Needed: 100,000 worms a year for the motor of a blind drive, running at 5,900 rpm in grease. Take the end toward the motor as zero, where the motor's boss lies 0.3 mm behind; the 2 mm motor shaft ends at 12.7 mm and is knurled to 2.02 mm from 5.9 to 12.4 mm. The worm drives a wheel of 25 teeth, module 0.5, slanted 3.6° to the right, with its axis at 9.3 mm and 10.25 mm to the side, and must hold it still when the motor stops. A 4 x 9 x 2.5 mm ball bearing from 1.4 to 3.9 mm, with an inner ring 5.2 mm across, takes the thrust of 14 N in use and 32 N in a tug, both ways; the notch round the shaft is only 7.8 mm wide up to 5.15 mm.

To hold the load the worm needs a small lead angle, so it has a single start. The distance leaves a pitch diameter of 8 mm, and a lead of 1.57 mm gives 3.6°.

The thread is 9 mm across and 8 mm long, which spans the wheel's contact on both sides. It can't pass the 7.8 mm notch, so a slimmer hub 5.4 mm long reaches back to the bearing.

Thrust goes both ways, so the inner ring sits between a 5.2 mm shoulder, which clears the outer ring, and a clip in a 3.2 mm groove. That groove still leaves 0.6 mm of wall round the bore. The seat is 4.005 mm, a light press.

The part is turned from tempered 42CrMo4 bar, so no later hardening can bend it. Thread, 2 mm bore and seat come from one chucking and run true to each other; the seat is then ground to size.

The part in build123d (millimetres):

```python
"""Worm. Single start, right hand; its hub lies toward the motor, and carries the ball bearing and its clip."""

import math
from build123d import *

DRAFT, CORE_DRAFT = 1, 0.6  # default drafts in degrees, which this turned part doesn't use
LEAD_IN = 0.3
PRESSURE = math.radians(20)
WORM_WHEEL = (25, 0.5, 0, 0.06)
WORM_PITCH_D, WORM_L, WORM_HUB_D, WORM_HUB_L, WORM_BORE, WORM_BORE_EDGE, WORM_CHAMFER = 8, 8, 5.2, 5.4, 2, 0.15, 0.5
WORM_LEAD, WORM_D, WORM_ROOT = math.pi * WORM_WHEEL[1], WORM_PITCH_D + 2 * WORM_WHEEL[1], WORM_PITCH_D - 2.5 * WORM_WHEEL[1]
WORM_GROOVE = WORM_LEAD / 2 - (WORM_PITCH_D - WORM_ROOT) * math.tan(PRESSURE)  # its width at the root
MOTOR_X = 101.3
MOTOR_BOSS_H = 2
WORM_X = MOTOR_X + MOTOR_BOSS_H + 0.3
BEARING = (4, 9, 2.5)
WORM_JOURNAL = 4.005
WORM_CLIP, WORM_CLIP_AT, CLIP_PLAY = (3.2, 7, 0.6), 0.75, 0.05
BEARING_X = WORM_X + WORM_CLIP_AT + WORM_CLIP[2] + CLIP_PLAY
UP = (Align.CENTER, Align.CENTER, Align.MIN)


def lean(height, draft=DRAFT):
    """How far a drafted face moves over that height."""
    return abs(height) * math.tan(math.radians(draft))


def post(at, d, root, tip, draft=CORE_DRAFT, mode=Mode.ADD):
    """A boss or hole that is d across at its tip and widens toward its root."""
    with Locations(Plane((*at, root), x_dir=(1, 0, 0), z_dir=(0, 0, tip - root))):
        if draft:
            Cone(d / 2 + lean(tip - root, draft), d / 2, abs(tip - root), align=UP, mode=mode)
        else:
            Cylinder(d / 2, abs(tip - root), align=UP, mode=mode)


def polygon(points, plane=Plane.XZ):
    with BuildSketch(plane) as shape:
        with BuildLine():
            Polyline(*points, close=True)
        make_face()
    return shape.sketch


length, rise = WORM_HUB_L + WORM_L, (WORM_D - WORM_ROOT) / 2 + 0.2
journal, seat, shoulder = WORM_JOURNAL / 2, BEARING_X - WORM_X, BEARING_X - WORM_X + BEARING[2]
hub = [(0, 0), (journal - LEAD_IN, 0), (journal, LEAD_IN), (journal, WORM_CLIP_AT), (WORM_CLIP[0] / 2, WORM_CLIP_AT), (WORM_CLIP[0] / 2, seat), (journal, seat),
       (journal, shoulder), (WORM_HUB_D / 2, shoulder), (WORM_HUB_D / 2, WORM_HUB_L), (0, WORM_HUB_L)]
mouth = WORM_GROOVE / 2 + rise * math.tan(PRESSURE)
groove = polygon([(WORM_ROOT / 2, -WORM_GROOVE / 2), (WORM_ROOT / 2 + rise, -mouth), (WORM_ROOT / 2 + rise, mouth), (WORM_ROOT / 2, WORM_GROOVE / 2)])
turn = sweep(groove, Helix(WORM_LEAD, WORM_LEAD, WORM_PITCH_D / 2), is_frenet=True)
with BuildPart() as worm:
    post((0, 0), WORM_D, WORM_HUB_L, length, 0)
    chamfer(edges().filter_by(GeomType.CIRCLE), WORM_CHAMFER)
    for k in range(2, math.ceil(length / WORM_LEAD) + 1):
        with Locations((0, 0, k * WORM_LEAD)):
            add(turn, mode=Mode.SUBTRACT)
    revolve(polygon(hub), Axis.Z)
    post((0, 0), WORM_BORE, 0, length, 0, Mode.SUBTRACT)
    post((0, 0), WORM_BORE, 0, WORM_BORE_EDGE, 45, Mode.SUBTRACT)

result = worm.part
```
